Design the case round the wrist gears of a robot's forearm drive. Datum: its rear face and the forearm axis, x forward.

- Rear: a motor plate whose edge lies only 58 mm from the axis on the −y side. M6 screws at (y, z) = (84, ±48), (36, ±85), (−46, ±89); 6 mm dowels at (60, 68) and (−10, −89).
- Gears: wheels up to 80 mm diameter on the axis; 28 mm pinions 47 mm off it, x 3 to 31; one 38 mm pinion at y 57, x 43 to 53.
- Strain-wave gear: 74 mm body, 95 mm flange seated at x 81.5, twelve M3 on 84 mm.
- Front at x 104: a sleeve with 96 mm spigot, 121 mm flange, eight M4 on 109 mm.

An estimated 340 N·m bends it. Grease must stay in and be changeable from outside. 400 yearly.

The shape is a bell with a bump, closed to grease. I cast it in A356 in sand over a core and mill both ends.

The round room has a 65 mm radius at the rear. The 28 mm pinions reach 47 + 14 = 61 mm, so about 3 mm stays free. The 38 mm pinion reaches 76 mm, and a local lobe makes room for it, so the whole case need not grow.

Walls are about 8 mm. Bending gives roughly 340,000 / (π × 67.5² × 8) = 3 MPa, so casting sets the wall, not load.

On the −y side the room would open past the motor plate's edge. A lip brings the mouth in to 50 mm, which leaves an 8 mm sealing face against the plate.

The 74 and 96 mm bores are cut from the front in one clamping, so gear and sleeve share an axis. The rear flange is 13.5 mm thick, spot-faced to 12 mm under the screw heads. One dowel hole is slotted. Two M10 × 1 plugs face opposite ways.

The model, in CadQuery:

```python
"""Gear case. The origin lies on the elbow's axis: the rear face, the brief's datum, is at x = 152."""

import math
import cadquery as cq

PITCH = {3: 0.5, 4: 0.7, 5: 0.8, 6: 1, 8: 1.25, 10: 1.5, 12: 1.75, 16: 2}
CLEAR = {3: 3.4, 4: 4.5, 5: 5.5, 6: 6.6, 8: 9, 10: 11, 12: 13.5, 16: 18.5}
PLUG_THREAD = 14
DRAFT = 1.5


def polar(radius, angle, x=0, y=0):
    return (x + radius * math.cos(math.radians(angle)), y + radius * math.sin(math.radians(angle)))


def grown(outline, by):
    return [(u, v, r + by) for u, v, r in outline]


ELBOW_FRONT = 140
ELBOW_SECTION = [(50, -49, 49), (50, 49, 49), (-48, 89, 10), (-48, -89, 10)]  # round three 60 mm motors
CASE_SCREWS = [(84, 48), (36, 85), (-46, 89), (-46, -89), (36, -85), (84, -48)]
CASE_DOWELS = [(60, 68), (-10, -89)]
PLATE_T = 12
CASE_AT = ELBOW_FRONT + PLATE_T
# profiles of (x, radius) or (x, radius, rounding)
CASE_PROFILE = [(CASE_AT - 3, 0), (CASE_AT - 3, 73.4), (210, 71.5, 40), (246, 61, 40), (260, 60.4), (260, 0)]
CASE_ROOM = [(148, 0), (148, 65), (207, 63.5, 6), (221, 34), (265, 33), (265, 0)]
CASE_LIP = [(147, -70), (159, -70), (158, -50, 3), (147, -50)]
CASE_FLANGE, CASE_FRONT, CASE_BORE, STRAIN_SEAT = 164, 256, 96, 233.5
PLUG_ANGLES, PLUG_RADIUS, PLUG_X = (-45, 135), 72, 185
STRAIN_CIRCLE, STRAIN_BODY = 84, 74
ROLL_TEETH = (36, 78)  # module 1


def at_x(x):
    """Sketch plane (y, z), looking along +x."""
    return cq.Workplane("YZ", origin=(x, 0, 0))


def band(outline, x):
    """The wire of a band drawn counter-clockwise round circles."""
    runs = []
    for (u, v, r), (p, q, s) in zip(outline, [*outline[1:], outline[0]]):
        out = math.degrees(math.atan2(q - v, p - u) - math.acos((r - s) / math.hypot(p - u, q - v)))
        runs.append((out, polar(r, out, u, v), polar(s, out, p, q)))
    path = at_x(x).moveTo(*runs[-1][2])
    for (u, v, r), (before, _, _), (after, b, c) in zip(outline, [runs[-1], *runs], runs):
        swept = (after - before) % 360
        path = path.threePointArc(polar(r, before + swept / 2, u, v), b).lineTo(*c)
    return path.close().val()


def polygon(corners):
    """A closed outline through corners (u, v) or (u, v, radius)."""
    points = [cq.Vector(*c[:2]) for c in corners]
    path = cq.Workplane("XY").moveTo(*corners[0])
    for k in range(1, len(corners)):
        corner, here = corners[k], points[k]
        if len(corner) == 2:
            path = path.lineTo(*corner)
            continue
        back = (points[k - 1] - here).normalized()
        on = (points[(k + 1) % len(points)] - here).normalized()
        reach = corner[2] / math.tan(back.getAngle(on) / 2)
        a, b = here + back * reach, here + on * reach
        path = path.lineTo(a.x, a.y).tangentArcPoint((b.x, b.y), relative=False)
    return path.close()


def turned(profile):
    return polygon(profile).revolve(360, (0, 0), (1, 0))


def tapped(m, start, depth, diameter, count, angle=0):
    """Blind threads on a bolt circle, with the core hole 2.5 pitches deeper."""
    thread = at_x(start).polarArray(diameter / 2, angle, 360, count).circle(m / 2).extrude(-depth)
    core = (
        at_x(start)
        .polarArray(diameter / 2, angle, 360, count)
        .circle((m - PITCH[m]) / 2)
        .extrude(-depth - 2.5 * PITCH[m])
    )
    return thread.union(core)


# Casting: flange, round body and the lobe over the roll motor's gear
lobe = (sum(ROLL_TEETH) / 2, 0)
flange_end = CASE_FLANGE + 1.5
narrowing = (flange_end - (CASE_AT - 3)) * math.tan(math.radians(DRAFT))
flange = cq.Solid.makeLoft(
    [band(ELBOW_SECTION, CASE_AT - 3), band(grown(ELBOW_SECTION, -narrowing), flange_end)], True
)
case = (
    cq.Workplane(obj=flange)
    .faces(">X")
    .edges()
    .fillet(2)
    .union(turned(CASE_PROFILE))
    .union(
        at_x(CASE_AT).moveTo(*lobe).circle(30).extrude(215 - CASE_AT, taper=DRAFT)
        .faces(">X").edges().fillet(10)
    )
)

# Gear room, with a lip left standing at its mouth and rounded at the root
room = (
    turned(CASE_ROOM)
    .cut(polygon(CASE_LIP).extrude(60, both=True))
    .edges()
    .filter(lambda e: e.geomType() != "LINE" and CASE_AT < e.Center().x < 160)
    .fillet(3)
)
lobe_room = (
    at_x(CASE_AT - 4).moveTo(*lobe).circle(23).extrude(208 - (CASE_AT - 4), taper=DRAFT)
    .faces(">X").edges().fillet(2)
)
case = case.cut(room).cut(lobe_room)

# Rear and front faces
case = case.intersect(at_x(CASE_AT).rect(400, 400).extrude(CASE_FRONT - CASE_AT))

# Stepped bore, with a lead-in at each mouth
bore = turned([
    (CASE_FRONT, 0),
    (CASE_FRONT, CASE_BORE / 2 + 0.5),
    (CASE_FRONT - 0.5, CASE_BORE / 2),
    (STRAIN_SEAT, CASE_BORE / 2),
    (STRAIN_SEAT, STRAIN_BODY / 2 + 0.5),
    (STRAIN_SEAT - 0.5, STRAIN_BODY / 2),
    (205, STRAIN_BODY / 2),
    (205, 0),
])
case = (
    case.cut(bore)
    .cut(tapped(4, CASE_FRONT, 12, 109, 8, 22.5))
    .cut(tapped(3, STRAIN_SEAT, 9, STRAIN_CIRCLE, 12))
)

# Flange screws and dowels
(dowel_y, dowel_z), (slot_y, slot_z) = CASE_DOWELS
slot_angle = math.degrees(math.atan2(dowel_z - slot_z, dowel_y - slot_y))
case = (
    case.cut(at_x(CASE_AT).pushPoints(CASE_SCREWS).circle(CLEAR[6] / 2).extrude(CASE_FLANGE - CASE_AT))
    .cut(at_x(CASE_FLANGE).pushPoints(CASE_SCREWS).circle(11.5 / 2).extrude(5))
    .cut(at_x(CASE_AT).moveTo(dowel_y, dowel_z).circle(3).extrude(9))
    .cut(at_x(CASE_AT).moveTo(slot_y, slot_z).slot2D(8, 6, slot_angle).extrude(9))
)

# Grease holes: the thread for a taper plug, and its core hole on into the gear room
for angle in PLUG_ANGLES:
    mouth = cq.Plane(
        origin=(PLUG_X, *polar(PLUG_RADIUS + 5, angle)), xDir=(1, 0, 0), normal=(0, *polar(1, angle))
    )
    for diameter, depth in ((10, PLUG_THREAD), (9, 20)):
        case = case.cut(cq.Workplane(mouth).circle(diameter / 2).extrude(-5 - depth))

result = case
```
